Stop the battery from rattling in a robot cleaner that bumps into furniture all day. The pack weighs 190 g and is 74 wide, 68 long and 19 high, in mm. It lies on a screwed door, and 2.2 remains between its flat top and the bay's roof.

Datum is the middle of the roof, y forward, x to the right:
- a window for the battery plug opens the roof from x 16 to 36 and y −11 to 17;
- the battery's flat lead lies on the pack, beyond 18 to either side and beyond 25 ahead, and cuts across the corners from (±18, 20) to (±12, 26). It must not be pinched.

The owner changes the pack, so whatever fills the gap must stay in the robot. The door can take about 20 N in all. Allow for 100,000 robots a year.

A gap of 2.2 mm that varies with pack and mouldings calls for a spring with a long, soft stroke. Foam does that, and a plain rectangle can be die-cut from self-adhesive sheet. It sticks to the roof and stays there when the pack comes out.

The pad is 3 mm thick, so the pack squeezes it by 0.8 mm, or 27%. Closed-cell foam of 12 kPa at a quarter then presses with about 13 kPa. Over 30 × 48 mm that is 18 N, nearly ten times the pack's weight of 1.9 N, and with that weight the door carries about 20 N.

Its outline follows from the free area. Centred on the roof, it ends at x 15, 1 mm short of the plug's window, and 24 mm ahead, just behind the lead. The corners have a radius of 3 mm; square ones would lie on the lead where it turns.

The part in build123d (millimetres):

```python
"""Battery pad, drawn unsqueezed. The origin is the middle of the face toward the pack; the face at z = 3 sticks to the roof."""

from build123d import *

DRAFT = 1


def spots(points, size, radius=0):
    """Circles of a diameter, or rectangles of a width and length, at the points."""
    with BuildSketch() as plan:
        with Locations(*points):
            if not isinstance(size, tuple):
                Circle(size / 2)
            elif radius:
                RectangleRounded(*size, radius)
            else:
                Rectangle(*size)
    return plan.sketch


def prism(plan, z0, z1, draft=DRAFT):
    """The plan drawn out from z0 to z1; it narrows on the way by the draft."""
    solids = []
    for face in plan.faces():
        solid = Solid.extrude(Pos(0, 0, z0) * face, (0, 0, z1 - z0))
        sides = [side for side in solid.faces() if abs(side.normal_at().Z) < 0.01]
        solids.append(solid.draft(sides, Plane.XY.offset(z0), draft if z1 > z0 else -draft) if draft else solid)
    return Part(solids)


def pad(plan, z0, z1, draft=DRAFT):
    add(prism(plan, z0, z1, draft))


ORIGIN = [(0, 0)]

with BuildPart() as foam:
    pad(spots(ORIGIN, (30, 48), 3), 0, 3, 0)

result = foam.part
```
